Design the last intermediate gear of a micro servo: it is driven by one pinion and drives the output wheel. Datum: its lower face, z up.

- It runs free on a fixed 1 mm hardened pin, in grease, at up to 350 rpm. Thrust faces lie at z = -0.05 and 4.35.
- Driven by: 13 teeth, module 0.2, shift +0.35, tip 3.16 mm, z = -0.55 to 1.55. Ratio 44:13; this mesh needs 0.03 mm backlash, taken from your teeth.
- Drives: 35 teeth, module 0.25, shift -0.135, tip 9.2 mm, z = 1.65 to 4.05, already thinned for backlash. Ratio 3.5:1.
- Both neighbours turn on one axis, 5.7 mm from the pin. Pressure angle 20°.
- The output wheel carries 0.147 N·m at stall and slides into mesh from above.
- The walls beside it are 5 mm from the pin's axis up to z = 2.05. Above that they close in to 1.8 mm, except toward the output wheel, where it is open.
- Yearly need: 100,000.

At stall the output mesh carries 0.147 N·m / 4.375 mm = 34 N. On a 10-tooth pinion of module 0.25 that is 34 / (2.4 × 0.25 × 0.3) = 190 MPa at the tooth root, with a form factor of 0.3. I take 42CrMo4, hardened.

Wheel and pinion are metal injection moulded as one piece. At this volume that pays for the mould, and there is no joint between them to slip.

The 44-tooth wheel is 1.3 mm wide and 9.08 mm over its tips. Its shift of -0.35 balances the driving pinion, and its teeth are thinned by 0.03 mm. It ends 0.35 mm under the output wheel.

The pinion has a shift of +0.45 against undercut and is 3 mm long, so it reaches past the output wheel at both faces. Its top is chamfered 0.3 mm for assembly.

The bore is 1.03 mm, with its lead-in underneath, where the pin enters. Sintering alone can scatter by as much as the 0.03 mm of play, so the bore is moulded undersize and broached to 1.03 ± 0.01 mm before hardening.

CAD program (CadQuery, mm):

```python
"""Third gear."""

import math
import cadquery as cq

LEAD_IN, LEAD_ANGLE = 0.3, 30
LEAD_FLARE = LEAD_IN * math.tan(math.radians(LEAD_ANGLE))


class Gear:
    def __init__(self, module, teeth, shift, tip_d, width, backlash=0):
        self.module = module
        self.teeth = teeth
        self.shift = shift
        self.tip_d = tip_d
        self.width = width
        self.backlash = backlash


PRESSURE_ANGLE, TOOTH_ROOT_R = 20, 0.25  # the radius in modules
WHEEL_3 = Gear(0.2, 44, -0.35, 9.08, 1.3, 0.03)
PINION_3 = Gear(0.25, 10, 0.45, 3.2, 3)
RUNNING_PLAY = 0.03  # on the diameter
PIN_D = 1


def polar(radius, angle):
    return radius * math.cos(angle), radius * math.sin(angle)


def tooth_gaps(gear):
    """All involute gaps of a gear that has a tooth on +x."""
    alpha = math.radians(PRESSURE_ANGLE)
    pitch_r = gear.module * gear.teeth / 2
    base_r = pitch_r * math.cos(alpha)
    root_r = pitch_r - (1.25 - gear.shift) * gear.module
    outer_r = (gear.tip_d + gear.module / 5) / 2
    gap = gear.module * (math.pi / 2 - 2 * gear.shift * math.tan(alpha)) + gear.backlash

    def half_gap(r):
        roll = math.acos(min(base_r / r, 1))
        return gap / (2 * pitch_r) + (math.tan(roll) - roll) - (math.tan(alpha) - alpha)

    radii = [base_r + (outer_r - base_r) * k / 4 for k in range(5)]
    upper = [polar(r, half_gap(r)) for r in radii]
    lower = [polar(r, -half_gap(r)) for r in reversed(radii)]
    one = (
        cq.Workplane("XY")
        .moveTo(*polar(root_r, half_gap(root_r)))
        .lineTo(*upper[0])
        .spline(upper[1:], includeCurrent=True)
        .threePointArc((outer_r, 0), lower[0])
        .spline(lower[1:], includeCurrent=True)
        .lineTo(*polar(root_r, -half_gap(root_r)))
        .threePointArc((root_r, 0), polar(root_r, half_gap(root_r)))
        .close()
        .extrude(gear.width)
        .edges("|Z")
        .edges("<X")
        .fillet(TOOTH_ROOT_R * gear.module)
    )
    return (
        cq.Workplane("XY")
        .polarArray(0, 180 / gear.teeth, 360, gear.teeth)
        .eachpoint(lambda loc: one.val().moved(loc))
    )


def toothed_wheel(gear):
    return cq.Workplane("XY").circle(gear.tip_d / 2).extrude(gear.width).cut(tooth_gaps(gear))


def chamfered_pinion(gear):
    """Its teeth are chamfered at the top, where the wheel slides into mesh."""
    return (
        cq.Workplane("XY")
        .circle(gear.tip_d / 2)
        .extrude(gear.width)
        .faces(">Z")
        .chamfer(LEAD_IN)
        .cut(tooth_gaps(gear))
    )


bore = PIN_D + RUNNING_PLAY
wheel = WHEEL_3
pinion = PINION_3

result = (
    toothed_wheel(wheel)
    .union(
        chamfered_pinion(pinion)
        .rotate((0, 0, 0), (0, 0, 1), 180 / pinion.teeth)
        .translate((0, 0, wheel.width))
    )
    .faces("<Z")
    .workplane(origin=(0, 0, 0))
    .cskHole(bore, bore + 2 * LEAD_FLARE, 2 * LEAD_ANGLE)
)
```
